- Holds the motor electronics in the nose of an outdoor robot, and keeps leads and fingers off the drive belts below. It lifts out upwards.
- Datum: tub floor, middle plane, front face of the wall behind. The floor is flat up to x = 196 mm; the side walls are at ±205.
- Countersunk M5 screws come up through the floor at x = 12 and 183, y = ±65.
- Belts run 110 to 187 mm from the middle, up to 68 mm high. An axle's end screw reaches in to 97.5 mm from the middle at x = 105, height 32.
- Above the tray a ledge is welded along each side wall, its inner edge 185 mm from the middle. The tray has to pass between the two.
- To carry: two drivers 100 x 56 mm (two M4, 70 apart); four relays up to 36 x 32 (M4, 20 apart); two resistors 50 x 20 (M4, 36 apart); one board 120 x 100 (M3 on 110 x 90). About 0.7 kg in all.
- 250 a year.

The free room is a trough between the belts and a shelf above them, so the tray is a hat upside down: a floor, two walls and two wings, from one sheet with four bends.

The walls' outer faces stand 93.4 mm from the middle, 4 mm clear of the axle's end screw. The wings' undersides are at 79 mm, 11 mm over the belts, which leaves room for the heads of the M4 screws that come from below. They reach out to 184 mm, 1 mm short of the ledges that the tray has to pass, and so roof nearly all of the belts' width.

On their own the wings do not keep fingers and leads off the belts: 21 mm stay open between each wing and the side wall. On the right a belt's edge lies right below; on the left it lies 38 mm in under the wing, still within a finger's reach. A wider wing would not pass the ledges. So a loose strip of the same 2 mm sheet closes each gap, from 184 to 204 mm, which leaves 1 mm to the wall. Its two tabs lie on the wing, behind the driver and ahead of the relay, and are screwed down from above into clinch nuts. The strip lies 13 mm over the belts; a push of 50 N midway between its screws, which are 170 mm apart, bends it by about 5.5 mm, and the wing and wall that carry it yield by about 7 mm more. At that spot the belts are only 62 mm high, 19 mm below the strip, so about 6 mm stay free.

The strips go in after the tray and before the leads, over the relays and under the ledges, and come off before the tray is lifted out. The drives stay switched off while a strip is out. Each tray needs two strips, four M3 x 6 button screws and four M3 clinch nuts. The strip is a part of its own, 500 a year, and the program draws it beside the tray; turned over, it fits the other side.

Drivers, relays and resistors go on the wings, the same on both sides. The board lies in the trough on standoffs, where its plugs are reached from above. The length of 190 mm ends short of the floor's bend.

With 0.7 kg to carry, 2 mm 5052-H32 is enough, and it takes the 3 mm inside bends. Clinch nuts in the floor meet the M5 screws from below, so nothing has to be held inside. No finish is needed in a dry body.

The part in build123d (millimetres):

```python
"""Electronics tray, and the two loose guard strips that are screwed on it. X forward, Y left, Z up, from the ground in the middle of the robot: the brief's datum lies at x = 151, y = 0, z = 133."""

import math
from build123d import *

PAN_T = 3
BELLY = 130
FLOOR = BELLY + PAN_T
SHEET, BEND = 2, 3
TRAY_FROM, TRAY_TO, TRAY_Y, TRAY_WING, TRAY_TOP = 156, 346, 93.4, 184, 214
TRAY_LINE = [(-TRAY_WING, TRAY_TOP - SHEET), (-TRAY_Y, TRAY_TOP - SHEET), (-TRAY_Y, FLOOR), (TRAY_Y, FLOOR), (TRAY_Y, TRAY_TOP - SHEET), (TRAY_WING, TRAY_TOP - SHEET)]
TRAY_SCREWS = [(x, y) for x in (163, 334) for y in (-65, 65)]
STRIP_TO, STRIP_TAB, STRIP_SCREWS = 204, (10, 165), [(170, 170), (340, 170)]  # outer edge; width and inner end of a tab; on the left side
DRIVERS_AT = [(235, -155), (235, 155)]
CONTROL_AT = (255, 0)
RELAYS_AT, RESISTORS_AT, TIMERS_AT = [(315, -163), (315, 163)], [(315, -116), (315, 116)], [(232, -111), (232, 111)]
FEET = {"fuse": [(-10, 0), (10, 0)], "contactor": [(-15, 0), (15, 0)], "driver": [(-35, 0), (35, 0)], "converter": [(0, -20), (0, 20)],
        "computer": [(x, y) for x in (-65, 65) for y in (-65, 65)], "router": [(-85, 0), (85, 0)], "top computer": [(-40, -40), (40, 40)],
        "minus post": [(-8, 0), (8, 0)], "relay": [(-10, 0), (10, 0)], "resistor": [(-18, 0), (18, 0)], "lidar box": [(-20, 0), (20, 0)],
        "hub": [(0, -20), (0, 20)], "stereo": [(0, -12), (0, 12)], "camera": [(0, -10), (0, 10)]}
CONTROL_POSTS = [(x, y) for x in (-55, 55) for y in (-45, 45)]


def about(centre, points):
    return [(centre[0] + x, centre[1] + y) for x, y in points]


def flats(line, t, r):
    """The straights of a bent sheet whose metal lies left of line: start, end, and the bend after it (degrees, left is positive)."""
    points = [Vector(p) for p in line]
    ways = [(b - a).normalized() for a, b in zip(points, points[1:])]
    turns = [math.degrees(math.atan2(a.cross(b).Z, a.dot(b))) for a, b in zip(ways, ways[1:])]
    backs = [0, *((r + t * (a > 0)) * math.tan(math.radians(abs(a) / 2)) for a in turns), 0]
    return [(points[k] + way * backs[k], points[k + 1] - way * backs[k + 1], turn) for k, (way, turn) in enumerate(zip(ways, turns + [0]))]


def sheet_section(line, t=SHEET, r=BEND):
    """The section of that sheet, with bends of inside radius r."""
    edges, caps = [], []
    for lift in (0, t):
        runs = [(a + (b - a).normalized().rotate(Axis.Z, 90) * lift, b + (b - a).normalized().rotate(Axis.Z, 90) * lift) for a, b, _ in flats(line, t, r)]
        edges += [Edge.make_line(a, b) for a, b in runs]
        edges += [Edge.make_tangent_arc(b, (b - a).normalized(), c) for (a, b), (c, _) in zip(runs, runs[1:])]
        caps.append((runs[0][0], runs[-1][1]))
    return Face(Wire.combine(edges + [Edge.make_line(a, b) for a, b in zip(*caps)])[0])


def pierce(places, d, reach=14):
    """Round holes through a wall of the part that is being built."""
    with Locations(*places):
        Cylinder(d / 2, reach, mode=Mode.SUBTRACT)


def tray(end):
    """A hat of sheet: its floor carries, its wings guard the belts."""
    with BuildPart() as hat:
        extrude(Plane.YZ.offset(end * (TRAY_FROM + TRAY_TO) / 2) * sheet_section(TRAY_LINE), amount=(TRAY_TO - TRAY_FROM) / 2, both=True)
        pierce([(end * x, y, FLOOR) for x, y in TRAY_SCREWS], 6.4)
    return hat.part


def guard_strip(side):
    """Closes the gap between a wing and the side wall (1: left, -1: right). It is loose, so that the tray passes the ledges."""
    with BuildPart() as strip:
        with BuildSketch(Plane.XY.offset(TRAY_TOP)):
            with Locations(((TRAY_FROM + TRAY_TO) / 2, side * (TRAY_WING + STRIP_TO) / 2)):
                Rectangle(TRAY_TO - TRAY_FROM, STRIP_TO - TRAY_WING)
            with Locations(*[(x, side * (STRIP_TAB[1] + STRIP_TO) / 2) for x, _ in STRIP_SCREWS]):
                Rectangle(STRIP_TAB[0], STRIP_TO - STRIP_TAB[1])
        extrude(amount=SHEET)
        pierce([(x, side * y, TRAY_TOP) for x, y in STRIP_SCREWS], 3.4)
    return strip.part


with BuildPart() as front:
    add(tray(1))
    for places, feet in ((DRIVERS_AT, "driver"), (RELAYS_AT + TIMERS_AT, "relay"), (RESISTORS_AT, "resistor")):
        pierce([(x, y, TRAY_TOP) for at in places for x, y in about(at, FEET[feet])], 4.5)
    pierce([(x, y, FLOOR) for x, y in about(CONTROL_AT, CONTROL_POSTS)], 4.2)
    pierce([(x, side * y, TRAY_TOP) for side in (-1, 1) for x, y in STRIP_SCREWS], 4.25)  # for clinch nuts M3, pressed in from below

strips = [guard_strip(side) for side in (-1, 1)]  # parts of their own, drawn where they are screwed on

result = front.part
```
